A bought tool changer has to bolt to a robot's standard tool flange, and their hole patterns differ. This part joins them. Angles are about the common axis, from the flange's pin hole.

- Flange (ISO 9409-1-125-6-M10): 80 H7 recess 8 mm deep; six M10 threads on a 125 mm circle at 30, 90, 150° and so on; 10 H7 hole, 15 mm deep, on the same circle at 0°.
- Changer: face 220 mm across, 80 mm spigot 5 mm high, four M12 screws on a 184 mm circle at 45, 135, 225 and 315°, reaching 18 mm past its face.
- The changer's face may lie at most 45 mm from the flange; length loads the wrist.
- Bending moment up to 3,060 N m, with about 150 kg hanging below.
- Tool position must repeat after removal.
- Hot, dusty cell; 300 a year.

Bolt forces come first. At 3,060 N m the hardest-pulled M10 sees 4 × 3,060/(6 × 0.125) = 16.3 kN, and an M12 about 16.6 kN. Both are well within class 12.9 screws. The M12 threads are 24 mm deep, and the screws use 18 mm of them, which spreads that load in the aluminium.

The plate is milled from 6061-T6 and is 40 mm thick. That holds the blind M12 holes, and leaves 25 mm under the M10 heads, which are sunk 15 mm so the changer's face lies flat. A 232 mm square covers the whole changer face; toward the flange it steps in to 222 mm.

A 5 mm spigot, 79.96 mm across, centres it in the flange, and an 80 mm recess centres the changer. A 10 mm hole takes a pressed diamond pin. The pin only sets the angle, so it does not fight the spigot. Hole and spigot are held within 0.02 and 0.03 mm. One side has two M8 threads.

A second diamond pin sets the changer's angle on the plate. The changer covers the M10 heads, so it must come off first, and its screws alone would not bring it back to the same angle. In their 13.5 mm holes they have 0.75 mm of play all round, which at 92 mm radius would let the changer turn about 0.5° each way. So the lower face has a 10 H7 hole, 16 mm deep, at 0° on a 160 mm circle. There it stays 5 mm clear of the changer's side modules, which reach in to 90 mm from the axis. The pin is 30 mm long, so it stands out 14 mm, and is relieved toward the axis like the first. The changer must be ordered with a matching 10 H7 hole, 15 mm deep.

CAD program (CadQuery, mm):

```python
"""Adapter plate. The origin lies on the common axis, 250 mm above the flange's face; z points from the changer to the flange, and the pin hole lies toward +x."""

import math
import cadquery as cq


def polar(radius, angle, centre=(0, 0)):
    return (centre[0] + radius * math.cos(math.radians(angle)), centre[1] + radius * math.sin(math.radians(angle)))


def ring(circle, count, centre=(0, 0), turn=0):
    """A bolt circle."""
    return [polar(circle / 2, (k + 0.5) * 360 / count + turn, centre) for k in range(count)]


HAND_LENGTH = 250
LEAD = 0.5
DOWEL_D = 10
DOWEL_DEPTH = 16
PITCH = {3: 0.5, 4: 0.7, 6: 1, 8: 1.25, 10: 1.5, 12: 1.75, 16: 2, 20: 2.5}
TAP_DRILL = {3: 2.5, 4: 3.3, 6: 5, 8: 6.8, 10: 8.5, 12: 10.2, 16: 14, 20: 17.5}
CLEAR = {3: 3.4, 4: 4.5, 6: 6.6, 8: 9, 10: 11, 12: 13.5, 16: 17.5, 20: 22}
HEAD = {3: 5.5, 4: 7, 6: 10, 8: 13, 10: 16, 12: 18, 16: 24, 20: 30}
SPIGOT = 5
ISO_SCREWS, ISO_DOWEL, ISO_RECESS = ring(125, 6), [polar(62.5, 0)], 80  # ISO 9409-1-125-6-M10
ADAPTER_SIDE, ADAPTER_UNDER = 232, -290
CHANGER_SCREWS, CHANGER_DOWEL = ring(184, 4), [polar(80, 0)]  # the pin stays inside the changer's side modules


def tapped(part, face, m, spots):
    """Blind threads, two diameters deep, drilled three pitches further."""
    return part.copyWorkplane(face).pushPoints(spots).cboreHole(TAP_DRILL[m], m, 2 * m, depth=2 * m + 3 * PITCH[m])


ADAPTER_STEP, ISO_SPIGOT = -HAND_LENGTH - 18, ISO_RECESS - 0.04

underside = cq.Workplane(cq.Plane(origin=(0, 0, ADAPTER_UNDER), xDir=(1, 0, 0), normal=(0, 0, -1)))
flange_face = cq.Workplane("XY", origin=(0, 0, -HAND_LENGTH))
side = cq.Workplane("XZ", origin=(0, -ADAPTER_SIDE / 2, 0))

base = (
    cq.Workplane("XY", origin=(0, 0, ADAPTER_UNDER))
    .rect(ADAPTER_SIDE, ADAPTER_SIDE)
    .extrude(ADAPTER_STEP - ADAPTER_UNDER)
    .edges("|Z")
    .fillet(14)
    .faces("<Z or >Z")
    .edges()
    .chamfer(LEAD)
)
top = (
    cq.Workplane("XY", origin=(0, 0, ADAPTER_STEP))
    .rect(ADAPTER_SIDE - 10, ADAPTER_SIDE - 10)
    .extrude(-HAND_LENGTH - ADAPTER_STEP)
    .edges("|Z")
    .fillet(20)
    .faces(">Z")
    .edges()
    .chamfer(LEAD)
)
spigot = (
    cq.Workplane("XY", origin=(0, 0, -HAND_LENGTH))
    .circle(ISO_SPIGOT / 2)
    .extrude(SPIGOT)
    .faces(">Z")
    .edges()
    .chamfer(LEAD)
)

plate = base.union(top).union(spigot)
plate = plate.copyWorkplane(underside).pushPoints(ISO_SCREWS).cboreHole(CLEAR[10], HEAD[10] + 2, 15)
plate = plate.copyWorkplane(flange_face).pushPoints(ISO_DOWEL).hole(DOWEL_D, DOWEL_DEPTH)
plate = tapped(plate, side, 8, [(-85, ADAPTER_UNDER + 11), (85, ADAPTER_UNDER + 11)])
plate = tapped(plate, underside, 12, CHANGER_SCREWS)
plate = plate.copyWorkplane(underside).pushPoints(CHANGER_DOWEL).hole(DOWEL_D, DOWEL_DEPTH)  # 10 H7, for the pin that sets the changer's angle

# A fitting bore with its lead-in
plate = (
    plate.copyWorkplane(underside)
    .pushPoints([(0, 0)])
    .hole(ISO_RECESS, SPIGOT + 1)
    .edges(cq.selectors.NearestToPointSelector((0, 0, ADAPTER_UNDER)))
    .chamfer(LEAD)
)

result = plate
```
